A small toy robot slides on two steel balls, 5 mm across, one before and one behind its wheels. We need the piece that keeps each ball from dropping out when a child lifts the robot. Heights are from the floor, on the ball's vertical axis.

- The ball touches the floor at 0. Its load goes up into a cupped pillar, 4.4 mm across, in the ABS base; your piece carries only the ball's own weight and a child's poking.
- Round the pillar the base has a socket, 7.7 mm across, that ends at 6.2 mm. From 3.9 mm down its mouth flares, to 8.2 mm across at the base's underside, which lies at 3.4 mm.
- The ball must roll freely and be able to rise 0.15 mm.
- Keep at least 0.7 mm off the floor, to pass the joints of a card board.

It goes in from below and is never removed. Quantity: 200,000 a year.

The cap is a plain ring, so it moulds in ABS, which can be cemented into the ABS socket. Its outside is 7.6 mm across and a little narrower at the top, with a bevel to find the socket; that leaves a thin gap for cement.

The bore is 5.5 mm, 0.25 mm clear of the ball all round, and it also clears the 4.4 mm pillar. The wall is therefore about 1 mm.

At the bottom a lip closes the bore to 4.64 mm. The 5 mm ball cannot pass it: when the robot is lifted, the ball sinks about 0.5 mm and rests on the lip. In use it does not rest on the lip, so the cap carries no floor load.

The underside is 0.9 mm above the floor, and its outer edge is rounded 0.8 mm so that it rides over a step in the board.

The model, in OpenSCAD:

```openscad
// Ball cap. It is cemented into the base from below and only keeps the ball from dropping out: the floor's load goes into the base.

$fn = 96;

FLOOR = 3.4;  // the base's underside; the robot stands on z = 0
BALL = 5;
BALL_PLAY = 0.25;
BALL_CAP = [0.9, 6.2];
BALL_CAP_D = 7.6;

low = BALL_CAP[0];
top = BALL_CAP[1];
r = BALL_CAP_D / 2;
room = BALL / 2 + BALL_PLAY;
mouth = 2.32;
fillet = 0.8;

module section() {
    polygon(concat(
        [[mouth, low]],
        [for (i = [0 : 24]) let (a = -90 + i * 90 / 24)
            [r - fillet + fillet * cos(a), low + fillet + fillet * sin(a)]],
        [
            [r, FLOOR],
            [r - 0.03, top - 0.3],
            [r - 0.25, top],
            [room + 0.05, top],
            [room, 1.85],
            [mouth, low + 0.2]
        ]
    ));
}

module cap() {
    rotate_extrude() section();
}

cap();
```
